Please design the fixed half of a ball ramp for a handbrake. It lies on the floor of a 33 mm aluminium bore and mustn't turn: the bore has three keyways, 10 mm in diameter, centred on R13.5 and 120° apart. Take the ball face as datum. Three 7.94 mm balls run on R11.7, their centres 1.25 mm above the face at rest. Seen on that face, each rolls anticlockwise from 9° before a keyway's centreline to 11° past it and must climb 0.7 mm, where its travel ends. A 13.95 mm shaft passes through the middle. Behind, the floor has a 17 mm recess with an O-ring that this part must keep in. The thrust is 12.4 kN and the torque 25 N·m. It runs in brake fluid. 40,000 a year.

Each ball presses with about 4.1 kN, so the tracks must be hard: 16MnCr5, case hardened. The outline is flat, so the disc with its hole is pierced and blanked in a compound die. Tracks are milled, and both faces are ground after hardening.

The disc is 32.8 mm across and 4.5 mm thick. The tracks have a 4 mm radius and are 2.75 mm deep at rest and 2.05 mm at the end, which gives the 0.7 mm climb and a stop for the ball. About 1.7 mm of steel stays beneath at the deepest point, backed by the floor, which bears only about 20 MPa.

Three round lugs, 9.8 mm in diameter, fill the keyways with 0.2 mm of play and take roughly 0.7 kN each. The tracks run from 11° before to 11° after each lug's centre, so the lug backs their outer edge. The 14.2 mm hole clears the shaft and still covers the O-ring's recess.

The part in OpenSCAD (millimetres):

```openscad
// Ramp disc.

$fn = 96;

CHAMBER = 33;
KEYWAY_D = 10;
KEYWAY_R = 13.5;  // three keyways in the bore hold the disc against turning
LEVER_TRAVEL = 40;
LIFT = 1.4;
RAMP_LEAD = LIFT * 360 / LEVER_TRAVEL;
TRACK_D = 8;
TRACK_R = 11.7;
BALL_AT = 51;
TRACK_SPAN = [-2, LEVER_TRAVEL / 2];
RAMP_D = CHAMBER - 0.2;
RAMP_T = 4.5;
RAMP_GAP = 2.5;
RAMP_HOLE = 14.2;
RAMP_LUG = KEYWAY_D - 0.2;

// A ball's centre when it has rolled so many degrees up its track.
function track_point(angle) = [
    TRACK_R * cos(BALL_AT + angle),
    TRACK_R * sin(BALL_AT + angle),
    RAMP_GAP / 2 + RAMP_LEAD * angle / 360
];

// A tilted arc through the track's start, middle and end, with a ball at each end.
module track() {
    mid_angle = (TRACK_SPAN[0] + TRACK_SPAN[1]) / 2;
    start = track_point(TRACK_SPAN[0]);
    middle = track_point(mid_angle);
    end = track_point(TRACK_SPAN[1]);

    half_chord = norm(end - start) / 2;
    sagitta = norm(middle - (start + end) / 2);
    half_angle = 2 * atan(sagitta / half_chord);
    path_r = half_chord / sin(half_angle);
    tilt = asin((end[2] - start[2]) / (2 * half_chord));

    translate(middle)
        rotate([tilt, 0, BALL_AT + mid_angle])
            translate([-path_r, 0, 0])
                rotate([0, 0, -half_angle])
                    rotate_extrude(angle = 2 * half_angle)
                        translate([path_r, 0])
                            circle(d = TRACK_D);

    for (p = [start, end])
        translate(p)
            sphere(d = TRACK_D);
}

// Three lugs lie in the housing's keyways.
module disc_body() {
    translate([0, 0, -RAMP_T])
        linear_extrude(RAMP_T)
            difference() {
                union() {
                    circle(d = RAMP_D);
                    for (angle = [60, 180, 300])
                        rotate(angle)
                            translate([KEYWAY_R, 0])
                                circle(d = RAMP_LUG);
                }
                circle(d = RAMP_HOLE);
            }
}

difference() {
    disc_body();
    for (angle = [0, 120, 240])
        rotate([0, 0, angle])
            track();
}
```
